Last link before a robot's tool reducer: it swings on the wrist and carries a gear train. Datum: wrist centre; x toward the tool, y along the swing axis.

- Left support: a bearing, 68 outside, at y 68 to 80, with a seal of the same diameter inboard.
- Three gears, 60 across, at x 0, 56 and 112, y 86 to 100. The middle one turns on a 15 mm stud; the last has a bearing cartridge, 48 across, from y 32 to 80.
- Tool reducer at x 158: pilot 146, eight M8 on a 166 circle.
- Right support: a plate at y −131 brings in the drive, 2,400 N·m at peak.
- A flat cover closes the gears at y 109.

The wrist housing inside has radius 64 from y −42 to 56, with a flange 84 across up to y 58, and radius 124 from y −42 to −68. Screw heads on its shoulder reach y −37, out to radius 102. The tool side carries 165 kg. Abrasive dust everywhere. Output: 1,000 a year.

A bracket open at the rear wraps round the wrist housing: a cheek on the left, a disc for the tool reducer in front, and a bridge to the drive plate on the right. The bridge passes the housing's 124 radius with about 4 to spare.

The cheek doubles as the gearbox. A pocket 29 deep and 74 wide leaves 5 to 7 round the gears, and its floor, 20 thick, holds the bearing, stud and cartridge.

The drive torque enters at the bridge. Friction under five M10 screws is not trusted with it, so two 10 mm dowels take it. The plate passes the torque on as a couple, so the lever is the 72 between the dowels, not their distance from the swing axis: 2,400 / 0.072 = 33 kN each, or 424 MPa in shear, and 167 MPa on the 20 of iron round each. The pins must be hardened to bear that.

I cast it in ductile iron. The shape is symmetrical about the plane through both axes, so the mould parts there, the walls lean away from it, and one core is enough. The side faces get 5 of stock at the parting, because the draft thins it. Bearing seat, stud hole, cartridge seat and reducer pilot are bored within 0.05 for the gear meshes. Both spur meshes hang on the stud's hole: at the general ±0.3 they could lose 2 × 0.3 × tan 20° = 0.22 of play, and they have 0.18, so the gears could jam. With two neighbouring bores each 0.05 off, a mesh loses 2 × 0.1 × tan 20° = 0.07 and keeps 0.11. A reamer only follows the hole it finds, so the stud's hole is bored true first, in one clamping with the two seats.

The part in CadQuery (millimetres):

```python
"""Hand."""

import math
import cadquery as cq

STOCK = 3  # on cast faces that are machined
DRAFT = 1.5  # degrees, on cast walls
LEAD_IN = 0.5
RAMP_ANGLE = 30
REDUCER_RAMP = 2.5
UNDERSIZE = 0.02  # of a hole that holds its pin or shaft by grip alone
PITCH = {6: 1, 8: 1.25, 10: 1.5}
DRILL_POINT = 140


def oblong(u0, u1, v0, v1, r):
    return [(u0, v0, r), (u1, v0, r), (u1, v1, r), (u0, v1, r)]


def outline(plane, corners):
    """A closed wire through corners (u, v) or (u, v, radius)."""
    points = [cq.Vector(*c[:2]) for c in corners]
    for k, (p, c) in enumerate(zip(points, corners)):
        run = [p]
        if len(c) > 2:
            a, b = (points[k - 1] - p).normalized(), (points[(k + 1) % len(points)] - p).normalized()
            half = a.getAngle(b) / 2
            reach = c[2] / math.tan(half)
            run = [p + a * reach, p + (a + b).normalized() * (c[2] / math.sin(half) - c[2]), p + b * reach]
        plane = plane.lineTo(run[0].x, run[0].y) if k else plane.moveTo(run[0].x, run[0].y)
        if len(run) == 3:
            plane = plane.threePointArc(run[1], run[2])
    return plane.close()


def drafted(x0, x1, y0, y1, height=110):
    """A cast block, whose walls lean inward from the parting at z = 0."""
    w, h, lean = x1 - x0, y1 - y0, 2 * height * math.tan(math.radians(DRAFT))
    return (
        cq.Workplane("XY", origin=((x0 + x1) / 2, (y0 + y1) / 2, -height))
        .rect(w - lean, h - lean)
        .workplane(offset=height)
        .rect(w, h)
        .workplane(offset=height)
        .rect(w - lean, h - lean)
        .loft(ruled=True)
    )


def turned(places, profile):
    """A profile of (radius, level), revolved about the normal at each place."""
    tool = cq.Workplane("XZ").polyline(profile).close().revolve(360, (0, 0, 0), (0, 1, 0)).val()
    return places.eachpoint(lambda loc: tool.moved(loc), True)


def seat(places, d, depth, ramp=LEAD_IN, flare=LEAD_IN):
    r = d / 2
    return turned(places, [(0, -depth), (r, -depth), (r, -ramp), (r + flare, 0), (0, 0)])


def drill(places, d, depth, thread=None):
    r = d / 2
    wide, deep = thread or (d, 0)
    step = [(wide / 2, -deep), (r, -deep)] if deep else []
    tip = depth + r / math.tan(math.radians(DRILL_POINT / 2))
    return turned(places, [(0, 0), (wide / 2, 0), *step, (r, -depth), (0, -tip)])


def tapped(places, size, depth):
    return drill(places, size - PITCH[size], depth + 3 * PITCH[size], (size, depth))


J5_CARRIER = 66
J6_SPIGOT, J6_BOLT_CIRCLE = 146, 166
J5_CASE_Y = -68
CHEEK_IN = 60
POCKET_FLOOR = 80
CHEEK_OUT = 109
IDLER_X = 2 * 28
J6_APEX, J6_CASE_X = 2 * IDLER_X, 158
J5_OUT_Y = J5_CASE_Y - J5_CARRIER
BRIDGE_Y = J5_OUT_Y + 3
CHEEK = [(-69, -68, 56), (J6_CASE_X - 2, -68, 10), (J6_CASE_X, 0), (J6_CASE_X - 2, 68, 10), (-69, 68, 56), (-71, 0)]
HAND_STOCK = STOCK + 2  # at the parting, z = 0, from where the draft thins it
COVER_SCREWS = [(-50, -26), (-50, 26), (0, -55), (0, 55), (75, -55), (75, 55), (143, -42), (143, 42)]
BRIDGE_BOLTS = [(145, z) for z in (-51, -21, 0, 21, 51)]
BRIDGE_DOWELS = [(137, -36), (137, 36)]  # the dowels carry J5's torque
HAND_BOSS, CARTRIDGE_SCREW = 33, (J6_APEX, 45)

# cheek, boss, disc and bridge in turn, each trimmed to its draft
skin = (
    outline(cq.Workplane("XZ", origin=(0, CHEEK_IN - 0.5, 0)), CHEEK)
    .extrude(-(CHEEK_OUT + 10 - CHEEK_IN + 0.5))
    .faces("<Y")
    .edges()
    .fillet(7)
    .intersect(drafted(-90, 180, CHEEK_IN, CHEEK_OUT + HAND_STOCK))
)

boss = outline(
    cq.Workplane("XZ", origin=(0, -36, 0)),
    [(J6_APEX - HAND_BOSS, -HAND_BOSS, HAND_BOSS), (140, -HAND_BOSS), (140, HAND_BOSS), (J6_APEX - HAND_BOSS, HAND_BOSS, HAND_BOSS)],
).extrude(-(CHEEK_IN + 6 + 36))
skin = skin.union(boss).intersect(drafted(-90, 180, -33, 130))

disc = outline(
    cq.Workplane("XY"),
    [(127, 0), (127, 30), (133, 90, 8), (143, 99, 8), (J6_CASE_X + 10, 99), (J6_CASE_X + 10, 0)],
).revolve(360, (0, 0, 0), (1, 0, 0))

sections = [
    outline(
        cq.Workplane("XZ", origin=(0, y, 0)),
        [(x + 2, -half, 3), (J6_CASE_X - 2, -half, 3), (J6_CASE_X, 0), (J6_CASE_X - 2, half, 3), (x + 2, half, 3), (x, 0)],
    ).val()
    for y, x, half in ((BRIDGE_Y - 10, 125, 61), (-96, 125, 69), (-82, 128.5, 72), (-50, 128.5, 78))
]
bridge = cq.Workplane(obj=cq.Solid.makeLoft(sections, True))
skin = skin.union(disc).union(bridge).intersect(drafted(-90, J6_CASE_X + HAND_STOCK, BRIDGE_Y - HAND_STOCK, 130))

# cored room
room = (
    outline(
        cq.Workplane("XY", origin=(J6_APEX, 0, 0)),
        [(0, -24), (25, -24, 5), (25, 28), (21, 28), (21, 130), (0, 130)],
    )
    .revolve(360, (0, 0, 0), (0, 1, 0))
    .union(cq.Workplane("YZ", origin=(J6_APEX, 0, 0)).circle(47 / 2).extrude(190 - J6_APEX))
    .union(cq.Workplane("XZ", origin=(0, 40, 0)).circle(60 / 2).extrude(-90))
    .union(
        outline(cq.Workplane("XZ", origin=(0, POCKET_FLOOR + STOCK, 0)), oblong(-34, J6_APEX + 32, -34, 34, 32))
        .extrude(-(130 - POCKET_FLOOR - STOCK))
    )
)
casting = skin.cut(room)

# cover face and gear pocket
casting = casting.cut(cq.Workplane("XZ", origin=(45, CHEEK_OUT, 0)).rect(320, 220).extrude(-HAND_STOCK))
casting = casting.cut(
    outline(cq.Workplane("XZ", origin=(0, POCKET_FLOOR, 0)), oblong(-37, J6_APEX + 35, -37, 37, 35))
    .extrude(-(CHEEK_OUT - POCKET_FLOOR))
)

# cheek bearing and cartridge seat
casting = casting.cut(seat(cq.Workplane("ZX", origin=(0, POCKET_FLOOR, 0)), 68, POCKET_FLOOR - CHEEK_IN + 1))
casting = casting.cut(seat(cq.Workplane("ZX", origin=(J6_APEX, POCKET_FLOOR, 0)), 48, POCKET_FLOOR - 27))

# J6 case face and pilot
casting = casting.cut(cq.Workplane("YZ", origin=(J6_CASE_X, 0, 0)).circle(210 / 2).extrude(HAND_STOCK))
casting = casting.cut(
    seat(
        cq.Workplane("YZ", origin=(J6_CASE_X, 0, 0)),
        J6_SPIGOT,
        11,
        REDUCER_RAMP,
        REDUCER_RAMP * math.tan(math.radians(RAMP_ANGLE)),
    )
)

# bridge face
casting = casting.cut(cq.Workplane("XZ", origin=(140, BRIDGE_Y, 0)).rect(70, 160).extrude(HAND_STOCK))

# idler stud: bored within 0.05 of its place first: both spur meshes hang on it
casting = casting.cut(drill(cq.Workplane("ZX", origin=(IDLER_X, POCKET_FLOOR, 0)), 15, 22))

# cover and J6 case screws
casting = casting.cut(
    tapped(cq.Workplane("ZX", origin=(0, CHEEK_OUT, 0)).pushPoints([(z, x) for x, z in COVER_SCREWS]), 6, 13)
)
casting = casting.cut(
    tapped(cq.Workplane("YZ", origin=(J6_CASE_X, 0, 0)).polarArray(J6_BOLT_CIRCLE / 2, 22.5, 360, 8), 8, 13)
)

# grease outlet, M8 for its plug, and cartridge screw
casting = casting.cut(drill(cq.Workplane("XY", origin=(J6_APEX, 0, HAND_BOSS)), 8 - PITCH[8], 18, (8, 14)))
casting = casting.cut(tapped(cq.Workplane("XY", origin=(*CARTRIDGE_SCREW, HAND_BOSS)), 6, 12))

# side plate bolts and dowels
bridge_face = cq.Workplane("XZ", origin=(0, BRIDGE_Y, 0))
casting = casting.cut(tapped(bridge_face.pushPoints(BRIDGE_BOLTS), 10, 19))
casting = casting.cut(drill(bridge_face.pushPoints(BRIDGE_DOWELS), 10 - UNDERSIZE, 22))

# zero gauge: there is one on each side of a joint; the two pins of the mastering gauge enter them only at the joint's zero
casting = casting.cut(drill(cq.Workplane("YX", origin=(151, 0, -100)), 5, 10))

result = casting
```
